Wood dust and metal chips fly at the nose of our router spindle all day. This cover is the outermost barrier before the bearings, and it works with clean air at about 45 l/min.

The datum is the front face of the bearing cap, 84 mm across. The cap has a 62 mm recess 5 mm deep, then a 56 mm bore down to 6.5 mm. Air enters the recess through a 1.5 mm orifice. Four M4 screw holes run through the cap, evenly spaced on a 72 mm circle.

Through the middle runs a shaft neck of 33.8 mm at 18,000 rpm. A 50 mm nut turns with it, starting 0.5 mm behind the datum; it has a groove round it from 2.5 to 4.5 mm behind. Spanner flats on the neck end 11 mm ahead of the datum and must stay usable.

The air should leave evenly round the neck, blowing outward. We make 2,000 spindles a year, each with one cover.

The neck runs at pi x 0.0338 x 300 = 32 m/s, about twice what a nitrile lip lasts at, so the cover seals with air and a 0.3 mm gap. Its bore is 34.4 mm. Through that ring of 32 mm², 45 l/min leaves at about 23 m/s.

A sleeve behind the cover enters the cap's 56 mm bore with 0.02 mm of play all round and turns the recess into a closed ring space. Eight 1.2 mm holes lead the air through the sleeve onto the nut's groove. Together they have 9 mm², five times the orifice, so the orifice sets the flow and the holes share it evenly.

The plate is 9 mm thick and stops 2 mm short of the spanner flats. A 62 mm spigot centres it, and the screw heads are sunk. Two blind 3 mm holes let a pin spanner turn it until the screw holes line up.

It is turned and drilled from C45, then nickel-plated against rust with the fits masked.

The model, in CadQuery:

```python
"""Dust cover. Its front face is at z = 0 and z runs rearward, so the front face of the bearing cap lies at z = 9."""

import cadquery as cq

M4_HEAD = (7.5, 5)
SLIP = 0.02
EDGE = 0.3
SEAM_EDGE = 0.15
RING_D = 84
NECK_D = 33.8
DUST_L = 9
FRAME_TURN = 7
NOSE_CIRCLE = 72
FRONT_LOCK_D = 50
LABYRINTH_D, PLENUM_D, PLENUM_BORE, PLENUM_L = FRONT_LOCK_D + 0.6, 62, 56, 5
SLEEVE_D, SLEEVE_SEAT = PLENUM_BORE - 2 * SLIP, PLENUM_L + 1.5  # the cover's sleeve enters the cap and shuts the ring space
DUST_SPIGOT_END = DUST_L + 1.8
DUST_END = DUST_L + SLEEVE_SEAT - 0.3
DUST_BORE = NECK_D + 0.6

cover = (
    cq.Workplane("XZ")
    .moveTo(DUST_BORE / 2 + 0.2, 0)
    .lineTo(RING_D / 2 - 1.2, 0)
    .tangentArcPoint((RING_D / 2, 1.2), relative=False)
    .lineTo(RING_D / 2, DUST_L - SEAM_EDGE)
    .lineTo(RING_D / 2 - SEAM_EDGE, DUST_L)
    .lineTo(PLENUM_D / 2 - SLIP, DUST_L)
    .lineTo(PLENUM_D / 2 - SLIP, DUST_SPIGOT_END)
    .lineTo(SLEEVE_D / 2, DUST_SPIGOT_END)
    .lineTo(SLEEVE_D / 2, DUST_END)
    .lineTo(LABYRINTH_D / 2, DUST_END)
    .lineTo(LABYRINTH_D / 2, DUST_L - 0.5)
    .lineTo(DUST_BORE / 2, DUST_L - 0.5)
    .lineTo(DUST_BORE / 2, 0.2)
    .close()
    .revolve(360, (0, 0, 0), (0, 1, 0))
)

screws = cq.Workplane("XY").polarArray(NOSE_CIRCLE / 2, FRAME_TURN, 360, 4)
dust_screws = screws.circle(4.5 / 2).extrude(DUST_L)
screw_seats = screws.circle(M4_HEAD[0] / 2).extrude(M4_HEAD[1])
dust_pins = (  # to turn it on its spigot
    cq.Workplane("XY").polarArray(56 / 2, FRAME_TURN - 45, 360, 2).circle(3 / 2).extrude(2)
)
cover = cover.cut(dust_screws).cut(screw_seats).cut(dust_pins)

air_jet = (
    cq.Workplane("YZ", origin=(PLENUM_BORE / 2 - 3.5, 0, DUST_L + 3.2))
    .circle(1.2 / 2)
    .extrude(3.5)
)
for angle in range(0, 360, 45):
    cover = cover.cut(air_jet.rotate((0, 0, 0), (0, 0, 1), angle))

# the mouths of the screw seats
cover = cover.faces("<Z").edges(cq.selectors.RadiusNthSelector(1)).chamfer(EDGE)

result = cover
```
